A small upright motor shakes a toy with a rotating force of up to 3.3 N. This part holds it up in its seat from below, without rattle, and covers its rear end. Measure from the motor's axis, with z = 0 at the top face of the frame plate (mm).
- Plate underside: z −2. Two bosses, Ø5, end at z −7, at y −12.2 and 16.2, cored for 2.2 × 6.5 screws.
- Motor: 20.1 across in x, 15.1 over its flats in y, rear face at z −13. Rear boss Ø10 × 2.3, with a flat 3.55 from the axis toward −y. The Ø2 shaft ends at z −16.
- Solder tags, a capacitor and leads reach y 10.9. Two Ø1.3 leads leave toward +x, at y 8 to 9.5 and z −10.7.
- Room: x up to 13.5, y from −16.8 to 21.

Yearly need: 50,000.

A motor shaken at 3.3 N works loose in any clearance, so the cover clamps it. Inside stands a ring whose five crush ribs grip the rear boss, with a key against the boss's flat. Three knife edges on the ring stand 0.3 mm into the motor's rear face and are crushed as the screws go home. That takes up the tolerance in the motor's length.

The columns seat on the plate's bosses at z −7, and the rim stays 0.2 mm clear of the plate, so the bosses alone set the height. The screw heads are sunk in the columns.

The shell is ABS with 1.3 mm walls. It follows the motor 0.4 mm away at the rim, which its draft narrows to 0.29 mm at the motor's rear face, and widens to y 12 for tags and leads. The leads leave by a notch that is open at the rim, so a plain two-plate mould forms it. The floor has a hole for the shaft's end.

The part in FreeCAD (millimetres):

```python
"""Motor cover."""

import math
import FreeCAD as App
import Part
from FreeCAD import Vector

DRAFT = 1
FINE_DRAFT = 0.6  # shell, columns, ring and bores; the sockets for the plate's bosses have DRAFT
SHUT_DRAFT = 4  # notches and windows, where steel shuts on steel
LEAD_IN, ROOT_R = 0.3, 0.5
PRESS = 0.2  # on the diameter, over the crush ribs
RIB_COUNT, RIB_H, RIB_ROOM = 6, 0.4, 0.1  # between its crush ribs a bore stays RIB_ROOM over size
EDGE_R = 0.4
SCREW_HEAD_D = 4.2
SCREW_HOLE_D = 2.6
SCREW_FLOOR = 1.3
MOTOR_D = 20.1
MOTOR_FLATS = 15.1
MOTOR_L = 25
TAIL_D = 10
SHAFT_D = 2
TAIL_FLAT = 3.55
PLATE_T = 2
TOWER_H, TOWER_WALL = 13.5, 1.5
MOTOR_Z = TOWER_H - TOWER_WALL
BOSS_D, BOSS_Z = 5, -7
COVER_SCREW_Y = (-12.2, 16.2)
COVER_WALL, COVER_Z, COVER_FLOOR = 1.3, -16.6, 1
COVER_RIM_Z, COVER_PLAY = -PLATE_T - 0.2, 0.4
COVER_BACK = 12  # room for the solder tags, capacitor and leads
COLUMN_D, BOSS_PLAY = 7.4, 0.25
LEAD_NOTCH_Y, LEAD_NOTCH_W, LEAD_NOTCH_H = 8.7, 4.4, 10
RING_WALL, KNIFE_COUNT, KNIFE_H, KNIFE_CRUSH = 1.3, 3, 0.6, 0.3
ORIGIN, Z_AXIS = Vector(0, 0, 0), Vector(0, 0, 1)


def lean(height, angle):
    """How far a drafted wall moves in over its height."""
    return height * math.tan(math.radians(angle))


def peg(d, height, angle=FINE_DRAFT):
    """A drafted boss or core pin, d across at its root, that stands on z = 0."""
    return Part.makeCone(d / 2, d / 2 - lean(height, angle), height)


def slab(z, x0, x1, y0, y1):
    corners = [Vector(x0, y0, z), Vector(x1, y0, z), Vector(x1, y1, z), Vector(x0, y1, z)]
    return Part.makePolygon(corners + corners[:1])


def outline(points):
    return Part.Face(Part.makePolygon(points + points[:1]))


def line(x0, y0, x1, y1, z):
    return Part.LineSegment(Vector(x0, y0, z), Vector(x1, y1, z)).toShape()


def arc(x, y, z, r, start, end):
    """An arc about (x, y), its angles in degrees."""
    angles = [math.radians(a) for a in (start, (start + end) / 2, end)]
    return Part.Arc(*[Vector(x + r * math.cos(a), y + r * math.sin(a), z) for a in angles]).toShape()


def half_section(points):
    """Radius and height of a piece that is round about z."""
    return outline([Vector(r, 0, z) for r, z in points])


def crush_ribs(tip_d, count, depth, start=0):
    """Pointed ribs round a bore, their tips on a circle tip_d across."""
    tip = tip_d / 2
    rib = outline([Vector(tip, 0, 0), Vector(tip + RIB_H, -RIB_H, 0), Vector(tip + RIB_H, RIB_H, 0)])
    rib = rib.extrude(Vector(0, 0, depth))
    return [rib.rotated(ORIGIN, Z_AXIS, start + k * 360 / count) for k in range(count)]


def ribbed_bore(d, depth, start=0):
    """A cored hole, rising from z = 0, that grips a part d across with its crush ribs."""
    floor, tip = (d + RIB_ROOM) / 2, (d - PRESS) / 2
    mouth = floor + lean(depth, FINE_DRAFT)
    bore = peg(2 * mouth, depth).cut(crush_ribs(2 * tip, RIB_COUNT, depth, start))
    return bore.fuse(Part.makeCone(mouth + LEAD_IN, tip - 0.05, 2 * LEAD_IN)).removeSplitter()


def cover_plan(z, grow):
    """The shell's plan: round toward -x, square toward +x."""
    r, front, back = MOTOR_D / 2 + grow, MOTOR_FLATS / 2 + grow, COVER_BACK + grow - COVER_PLAY
    flat = math.sqrt(r * r - front * front)
    corner = grow + COVER_PLAY
    return Part.Wire([
        arc(0, 0, z, r, 180, 180 + math.degrees(math.asin(front / r))),
        line(-flat, -front, r - corner, -front, z),
        arc(r - corner, -front + corner, z, corner, -90, 0),
        line(r, -front + corner, r, back - corner, z),
        arc(r - corner, back - corner, z, corner, 0, 90),
        line(r - corner, back, 0, back, z),
        arc(0, back - r, z, r, 90, 180),
        line(-r, back - r, -r, 0, z),
    ])


def cover_body(top, bottom, grow):
    """The drafted body on the shell's plan, widest at the top."""
    tip = grow - lean(top - bottom, FINE_DRAFT)
    return Part.makeLoft([cover_plan(top, grow), cover_plan(bottom, tip)], True, True)


def column_plan(z, r):
    y0, y1 = COVER_SCREW_Y
    return Part.Wire([
        line(r, y0, r, y1, z),
        arc(0, y1, z, r, 0, 180),
        line(-r, y1, -r, y0, z),
        arc(0, y0, z, r, 180, 360),
    ])


def cover_notch():
    """The way out for the motor's leads, in the square end."""
    x, half = MOTOR_D / 2 - 1.5, LEAD_NOTCH_W / 2
    y0, y1 = LEAD_NOTCH_Y - half, LEAD_NOTCH_Y + half
    inset = lean(LEAD_NOTCH_H, SHUT_DRAFT)
    root = slab(COVER_RIM_Z, x, x + 5, y0, y1)
    tip = slab(COVER_RIM_Z - LEAD_NOTCH_H, x + inset, x + 5 - inset, y0 + inset, y1 - inset)
    return Part.makeLoft([root, tip], True, True)


def boss_socket(rim):
    """The room in a cover's column for a boss of the plate, and the screw's hole under it."""
    r = (BOSS_D + BOSS_PLAY) / 2
    seat, mouth = r - lean(-PLATE_T - BOSS_Z, DRAFT), r - lean(-PLATE_T - rim, DRAFT)
    hole, head = SCREW_HOLE_D / 2, BOSS_Z - SCREW_FLOOR
    section = half_section([(0, rim), (mouth + LEAD_IN, rim), (mouth, rim - LEAD_IN), (seat, BOSS_Z), (hole, BOSS_Z), (hole, head), (0, head)])
    return section.revolve(ORIGIN, Z_AXIS, 360)


def make_motor_cover():
    rim, floor, bell = COVER_RIM_Z, COVER_Z + COVER_FLOOR, MOTOR_Z - MOTOR_L
    cover = cover_body(rim, COVER_Z, COVER_PLAY + COVER_WALL)
    # Two screw columns, which sit over the plate's bosses
    column_r = COLUMN_D / 2
    columns = Part.makeLoft([column_plan(rim, column_r), column_plan(COVER_Z, column_r - lean(rim - COVER_Z, FINE_DRAFT))], True, True)
    cover = cover.fuse(columns).removeSplitter()
    bottom = min(cover.Faces, key=lambda f: f.CenterOfMass.z)
    cover = cover.makeFillet(EDGE_R, bottom.Edges)
    cover = cover.cut(cover_body(rim, floor, COVER_PLAY))
    cover = cover.makeFillet(ROOT_R, [e for e in cover.Edges if abs(e.CenterOfMass.z - floor) < 0.01])
    for y in COVER_SCREW_Y:
        cover = cover.cut(boss_socket(rim).translated(Vector(0, y, 0)))
        head = peg(SCREW_HEAD_D + 0.8, BOSS_Z - SCREW_FLOOR - COVER_Z)
        cover = cover.cut(head.translated(Vector(0, y, COVER_Z)))
    # Ring that grips the end bell's boss with its ribs and a key on the boss's flat, and the knife edges
    ring, top = TAIL_D / 2 + LEAD_IN + RING_WALL, bell + KNIFE_CRUSH - KNIFE_H
    bore = ribbed_bore(TAIL_D, top - floor, 30).rotated(ORIGIN, Vector(1, 0, 0), 180)
    grip = peg(2 * ring, top - floor).translated(Vector(0, 0, floor))
    grip = grip.cut(bore.translated(Vector(0, 0, top)))
    flat, back = TAIL_FLAT - PRESS / 2, ring - RING_WALL / 2
    key = [(-flat, floor), (-flat, top - 2 * LEAD_IN), (-flat - 2 * LEAD_IN, top), (-back, top), (-back, floor)]
    key = outline([Vector(-RING_WALL / 2, y, z) for y, z in key]).extrude(Vector(RING_WALL, 0, 0))
    grip = grip.fuse(key)
    x = ring - RING_WALL + 0.15
    edge = outline([Vector(x, -KNIFE_H * 0.6, top), Vector(x, KNIFE_H * 0.6, top), Vector(x, 0, top + KNIFE_H)])
    knife = edge.extrude(Vector(RING_WALL - LEAD_IN, 0, 0))
    for k in range(KNIFE_COUNT):
        grip = grip.fuse(knife.rotated(ORIGIN, Z_AXIS, 90 + k * 360 / KNIFE_COUNT))
    cover = cover.fuse(grip.removeSplitter())
    cover = cover.cut(Part.makeCylinder(SHAFT_D / 2 + 0.6, COVER_FLOOR, Vector(0, 0, COVER_Z)))
    cover = cover.cut(cover_notch())
    return cover.removeSplitter()


result = make_motor_cover()
Part.show(result)
```
